Four of these carry a rolling machine base on two floor rails, 800 a year, indoors. Measured from the rail's middle line and its flat top, the base plate's underside is 30.5 mm up; two load rollers, 25 mm in diameter and 11 wide on M5 axles, run on the top 12 mm inside the middle line, and three V wheels of 28 mm diameter run in the slot of the rail's outer side, 20 mm below the top, on upright M5 axles 31.1 mm outside the middle line, with their bushes seated 8 mm above the slot's middle. The rail is 40 mm wide, the plate is screwed down from above with M5 screws 31.1 mm outside the middle line, and if someone pushes the machine a block sees 600 N down or 250 N up.

All the awkward shape here lies in one cross-section: a deep leg outside the rail for the V wheels, and two cheeks above it for the rollers. So I extrude it in 6063 and saw it to 90 mm. Milled from a 66 x 42.5 mm bar, about half the metal would go to chips, 800 times a year.

The leg is 18.5 mm thick and clears the rail's side by 1.5 mm. The cheeks stop 3 mm above the rail. The rollers push up through the block straight into the plate, so the roof over them needs only 4.3 mm, which leaves 1.2 mm above the rollers.

The outer cheek is 8 mm thick and tapped M5. The inner one, 6 mm, has 10.2 mm holes for a sliding sleeve, so the axle screw can be tightened without bending the cheek. Rollers sit 44 mm apart and V wheels 34. Two M5 threads, 13 mm deep, take the screws from above, between the wheel axles.

The model, in CadQuery:

```python
"""Wheel block. z = 0 is its top, against the base plate's underside, 30.5 mm above the rail's top; y = 0 is the rail's middle line, with +y inward."""

import math
import cadquery as cq

PLATE_10 = 9.53
PITCH = {3: 0.5, 4: 0.7, 5: 0.8, 6: 1, 8: 1.25, 12: 1}
CORE = {3: 2.5, 4: 3.3, 5: 4.2, 6: 5, 8: 6.8, 12: 11}
PROFILE = 40
SLOT = 8.2
SLOT_BEVEL = 1.5
HALF = PROFILE / 2
CASTOR_HEIGHT = 80
RAIL_Y, RAIL_Z = (55, 615), CASTOR_HEIGHT + HALF
RAIL_TOP = RAIL_Z + HALF
WHEEL_D = 28
WHEEL_TREAD = 5.4
ROLLER_D = 25
ROLLER_IN = 12
WHEEL_BEARING = (8, 11.5, 19, 6)  # bore, between the rings, outside, width
COLLAR = 5
SLEEVE_HOLE = 10.2
WHEEL_MID = COLLAR + WHEEL_BEARING[3] / 2
WHEEL_PRELOAD = 0.03
WHEEL_OFF = (WHEEL_D + WHEEL_TREAD - SLOT) / 2 - SLOT_BEVEL - WHEEL_PRELOAD
BASE_FRONT = 15
DECK = 160
UNDER = DECK - PLATE_10
BLOCK_LENGTH, BLOCK_LEG, BLOCK_CHEEKS, BLOCK_ROOF, BLOCK_RELIEF = 90, 18.5, (8, 6), 4.3, 12
BLOCK_OUT, BLOCK_HEIGHT, CHEEK_HEIGHT = RAIL_Y[0] - BASE_FRONT, UNDER - RAIL_Z - WHEEL_MID, UNDER - RAIL_TOP - 3
SIDE_WHEELS, LOAD_WHEELS, BLOCK_SCREWS = (-34, 0, 34), (-22, 22), (-17, 17)
SIDE_AXLE, LOAD_AXLE = HALF + WHEEL_OFF, UNDER - RAIL_TOP - ROLLER_D / 2 + WHEEL_PRELOAD


def blind_threads(points, size, start, depth):
    """Tapped holes from the face at start; the core hole runs on by three pitches."""
    return (
        cq.Workplane("XY", origin=(0, 0, start))
        .pushPoints(points).circle(size / 2).extrude(depth)
        .pushPoints(points).circle(CORE[size] / 2).extrude(depth + math.copysign(3 * PITCH[size], depth))
    )


def cross_holes(points, diameter, start, end):
    """Holes along y, from start to end, at points in (x, z)."""
    return cq.Workplane("XZ", origin=(0, start, 0)).pushPoints(points).circle(diameter / 2).extrude(start - end)


def cheek_faces():
    return [ROLLER_IN + y for y in (-WHEEL_MID - BLOCK_CHEEKS[0], -WHEEL_MID, WHEEL_MID, WHEEL_MID + BLOCK_CHEEKS[1])]


def wheel_block_body():
    """The leg carries the side wheels, the two cheeks the load rollers."""
    leg, (outer, left, right, inner) = BLOCK_LEG - BLOCK_OUT, cheek_faces()
    body = (
        cq.Workplane("YZ")
        .polyline([
            (-BLOCK_OUT, 0), (-BLOCK_OUT, -BLOCK_HEIGHT), (leg, -BLOCK_HEIGHT), (leg, -BLOCK_RELIEF), (outer, -BLOCK_RELIEF),
            (outer, -CHEEK_HEIGHT), (left, -CHEEK_HEIGHT), (left, -BLOCK_ROOF), (right, -BLOCK_ROOF),
            (right, -CHEEK_HEIGHT), (inner, -CHEEK_HEIGHT), (inner, 0)])
        .close()
        .extrude(BLOCK_LENGTH / 2, both=True)
    )
    # corner radii, by the height of the corners
    for z, radius in ((-BLOCK_HEIGHT, 1), (-CHEEK_HEIGHT, 1), (-BLOCK_RELIEF, 2), (-BLOCK_ROOF, 3)):
        body = body.edges("|X").filter(lambda e: abs(e.Center().z - z) < 0.01).fillet(radius)
    return body


axles = [(x, -LOAD_AXLE) for x in LOAD_WHEELS]
result = (
    wheel_block_body()
    .cut(blind_threads([(x, -SIDE_AXLE) for x in SIDE_WHEELS], 5, -BLOCK_HEIGHT, 12))
    .cut(blind_threads([(x, -SIDE_AXLE) for x in BLOCK_SCREWS], 5, 0, -13))
    .cut(cross_holes(axles, 5, *cheek_faces()[:2]))
    .cut(cross_holes(axles, SLEEVE_HOLE, *cheek_faces()[2:]))
)
```
